- The fixed footing against which a robot's track is tensioned.
- It spans two track side plates whose inner faces are 69 mm apart. Each plate has one 4.5 mm hole for it, 54 mm below the top wheel's axle at its normal setting.
- An M5 jack bolt comes down from the wheel's yoke, midway between the plates. It must slide through the footing by up to 19 mm, while two locked nuts, 8 mm across flats, stand on the footing's upper face.
- The yoke's foot is 36 mm below the axle and drops 4 mm more at its lowest. Its nut and the two locked nuts, M5 thin nuts of up to 2.7 each, need room there.
- Load: about 95 N downward at the wheel's highest setting, from 82 N of chain pull on both sides of it.
- Indoors; 400 a year.

This is a short beam with a hole in its middle, so square aluminium bar, sawn to 69 mm, is enough. Only drilling and tapping follow.

At 95 N the bending moment is at most 95 × 69 / 4 = 1,640 N mm. The 5.2 mm hole leaves 4.8 of the 10 mm width, so the section there has 4.8 × 10² / 6 = 80 mm³ and carries about 20 MPa. Strength doesn't set the size.

The nuts and end threads do. A 10 mm face seats an 8 mm nut fully, as its corners are 9.2 apart, and leaves 3 mm of metal round the M4 thread in each end. These threads are 10 deep.

The bar's top is 49 below the axle. With the yoke at its lowest, its own nut ends at up to 42.7 and the two locked nuts start at 43.6, so nuts of full height clear by 0.9. On a 12 mm bar, whose top would be at 48, they would be 0.1 short of room. The cross hole is plain, so the bolt slides and the nuts alone set the height.

The part in CadQuery (millimetres):

```python
"""Tension bar."""

import cadquery as cq

TRACK_PLATE = 2.5
PITCH = {2: 0.4, 2.5: 0.45, 3: 0.5, 4: 0.7, 5: 0.8}  # ISO 261 coarse threads
TRACK_W = 74
SPAN = TRACK_W - 2 * TRACK_PLATE
TENSION_BAR = 10  # leaves room for three thin nuts under the yoke at its lowest


def drilled(d, depth):
    """Blind holes that end in a 118 degree point."""
    return (
        cq.Workplane("XY")
        .polyline([(0, 0), (0, d / 2), (depth, d / 2), (depth + 0.3 * d, 0)])
        .close()
        .revolve(360, (0, 0), (1, 0))
    )


def tapped(size, depth):
    """Blind threads, drilled three pitches deeper."""
    thread = cq.Workplane("YZ").circle(size / 2).extrude(depth)
    return thread.union(drilled(size - PITCH[size], depth + 3 * PITCH[size]))


AXLE_THREAD = 10
JACK_HOLE = 5.2


def make_tension_bar():
    """The yoke's jack bolt slides in it, and stands on it by two locked nuts.
    The origin is the bar's middle, in line with the plates' holes; z points up to the wheel's axle."""
    axle_hole = tapped(4, AXLE_THREAD).translate((-SPAN / 2, 0, 0))
    return (
        cq.Workplane("XY")
        .box(SPAN, TENSION_BAR, TENSION_BAR)
        .faces(">Z")
        .workplane()
        .hole(JACK_HOLE)
        .cut(axle_hole)
        .cut(axle_hole.mirror("YZ"))
    )


result = make_tension_bar()
```
